- Passes a pusher's stroke to the right arm of a toy robot, through a spring, so that the arm can be held or forced without breaking.
- Datum: x outward from the middle of the pusher's channel, y forward from the rear end of the spring, z up from the channel's floor.
- Channel: 5.1 mm wide, 16.8 mm long from y = -1.2, with walls 1.05 mm thick and 1.25 mm high.
- Spring: 3.2 mm outside, 14.4 mm long as fitted, its axis at x = 0, z = 0. The lower half lies in a window of the pusher. It gives from 0.8 N, up to about 2.4 N.
- The arm's fork: slot 2.5 mm wide, z = -0.75 to 1.25, to be driven at x = 7.4, y = 1.9.
- A fixed keeper above, at z = 2.9.
- The pusher travels 7.3 mm. 100,000 a year.

The spring should centre the slider both ways, so slider and pusher share it: half lies in each one's window, 14.4 mm long. Whichever way the slider is forced, one end of each window squeezes the coil.

The body is 5 mm wide and 16.8 mm long, with 0.1 mm of play in the channel. It is 2.7 mm high, which leaves a 1.05 mm roof over the spring and 0.15 mm under the keeper.

A finger 1.2 mm thick passes over the channel's wall with 0.3 mm to spare and ends in a 2.4 mm pin, pointing down into the fork. The pin pulls 7.4 mm off the centre line, which could jam the slider. With the full length guided it would take a friction of 16.8 / (2 × 7.4) = 1.1, and with 9.5 mm left in the channel still 0.6. Acetal on acetal is near 0.15 greased and at most about 0.4 dry, so I mould it in acetal.

CAD program (CadQuery, mm):

```python
"""Right arm slider. The brief's datum lies at x = 15.4, y = 145.6, z = 25.75 here; the axes point the same way."""

import cadquery as cq

LINK_Z = 26
PUSH_PIN = (22.8, 147.5)
PUSH_D = 2.4
SLIDER_X = 15.4
SLIDER_Z = 25.75
SLIDER_TOP = 28.5
WINDOW = (145.6, 160)
ARM_SPRING = (3.2, 0.3, WINDOW[1] - WINDOW[0])

x, y = PUSH_PIN
middle = (WINDOW[0] + WINDOW[1]) / 2

body = (
    cq.Workplane("XY", origin=(SLIDER_X, middle, SLIDER_Z + 0.05))
    .rect(5, ARM_SPRING[2] + 2 * 1.2)
    .extrude(SLIDER_TOP - SLIDER_Z - 0.05)
)

arm = (
    cq.Workplane("XY", origin=(0, 0, LINK_Z + 1.3))
    .polyline([(SLIDER_X + 2, y - 2.6), (x + 1.6, y - 1.6), (x + 1.6, y + 1.6), (SLIDER_X + 2, y + 2.6)])
    .close()
    .extrude(SLIDER_TOP - LINK_Z - 1.3)
    .edges("|Z and >X")
    .fillet(1.4)
)

push_pin = cq.Workplane("XY", origin=(x, y, LINK_Z - 1)).circle(PUSH_D / 2).extrude(2.3)

spring_window = cq.Workplane("XY", origin=(SLIDER_X, middle, SLIDER_Z)).box(
    ARM_SPRING[0] + 0.2, ARM_SPRING[2], ARM_SPRING[0] + 0.2
)

result = body.union(arm).union(push_pin).cut(spring_window)
```
